The laboratory's camera arm needs a fixing on the left rear post of the robot's gantry. The post is painted S235 tube, 120 mm square with a 3 mm wall. The arm takes two M8 bolts, one above the other, 45 mm apart. Their common line stands 115 mm out from the post's left face, and the bolts run from front to back. The point midway between them is 1358 mm above the floor, and the front face of the fixing lies 10 mm behind the post's front face. The arm weighs 5 kg, and people will lean on it: allow 100 N at the bolts in any direction, with less than 0.2 mm of give in the fixing. It is used indoors. One is needed, and it stays on the post for good. The space to the left of the post is free.

A push from front to back is the hard case, because it bends a flat plate the weak way. With plain 6 mm plate, 150 mm high, 100 N at 115 mm gives 11,500/900 = 13 MPa at the root and a deflection of about 0.09 mm in the plate. The post's 3 mm wall adds give of its own. So near the corner, two walls 117 mm wide share the moment. With about 200 mm of the post's height at work, I is 200 × 3³/12 = 450 mm⁴, and the root turns by about 11,500 × 117/(7 × 210,000 × 450) = 0.002 rad, which is 0.23 mm at the bolts. The plain plate would therefore give about 0.3 mm and miss the limit by about 0.1 mm. So it has a rib behind it, which turns the moment into two opposite forces of 11,500/90 = 128 N on the post's left wall, each about 13 mm from a corner. The wall then bends to an S, each half of it a beam 58.5 mm long. With about 40 mm of the post's height at work, I is 90 mm⁴, and the wall gives 128 × 13² × 45.5²/(3 × 210,000 × 90 × 58.5) = 0.0135 mm under each force. That turns the fixing by 2 × 0.0135/90 = 0.0003 rad, which is 0.035 mm at the bolts. Even with the plate's own 0.09 mm counted in full, the fixing gives less than 0.13 mm and keeps the limit. The whole fixing is to be tested. Without the rib, plate of 3 mm would bend by 0.7 mm, far over the limit.

I choose S235, laser-cut and welded to the post along the 150 mm edge, then painted with the stand. The plate reaches out 132 mm, which leaves 12.5 mm of metal beyond the two 9 mm holes. The two outer corners are rounded to 3 mm. No bend is needed. The rib is a level triangle of 6 mm S235 behind the plate, midway between the bolts. It reaches 80 mm along the plate and 90 mm along the post's left face and is welded to both, so that the push reaches both corners of that wall instead of twisting it at one. Its inner corner is cut off by 10 mm, to clear the weld along the plate's edge.

The part in FreeCAD (millimetres):

```python
"""Post plate and its rib, drawn with the plate lying flat: x = 0 is the edge on the post's left face, -x points left, y up and z to the front."""

import FreeCAD as App
import Part
from FreeCAD import Vector

EAR_W = 132
EAR_H = 150
EAR_T = 6
EAR_HOLE_X, EAR_HOLE_PITCH = 115, 45
RIB_X, RIB_Z, RIB_CLIP = 80, 90, 10  # along the plate, along the post's left face, and off the inner corner to clear the plate's weld
CLEAR = {3: 3.4, 4: 4.5, 5: 5.5, 6: 6.6, 8: 9}

plate = Part.makeBox(EAR_W, EAR_H, EAR_T, Vector(-EAR_W, -EAR_H / 2, 0))
corners = [e for e in plate.Edges
           if abs(e.CenterOfMass.x + EAR_W) < 1e-6 and abs(e.Length - EAR_T) < 1e-6]
plate = plate.makeFillet(3, corners)
for y in (-EAR_HOLE_PITCH / 2, EAR_HOLE_PITCH / 2):
    plate = plate.cut(Part.makeCylinder(CLEAR[8] / 2, EAR_T + 2, Vector(-EAR_HOLE_X, y, -1)))

# the rib, level and midway between the bolts
y = -EAR_T / 2
outline = Part.makePolygon([
    Vector(-RIB_CLIP, y, 0),
    Vector(-RIB_X, y, 0),
    Vector(0, y, -RIB_Z),
    Vector(0, y, -RIB_CLIP),
    Vector(-RIB_CLIP, y, 0),
])
rib = Part.Face(outline).extrude(Vector(0, EAR_T, 0))

result = plate.fuse(rib).removeSplitter()
Part.show(result)
```
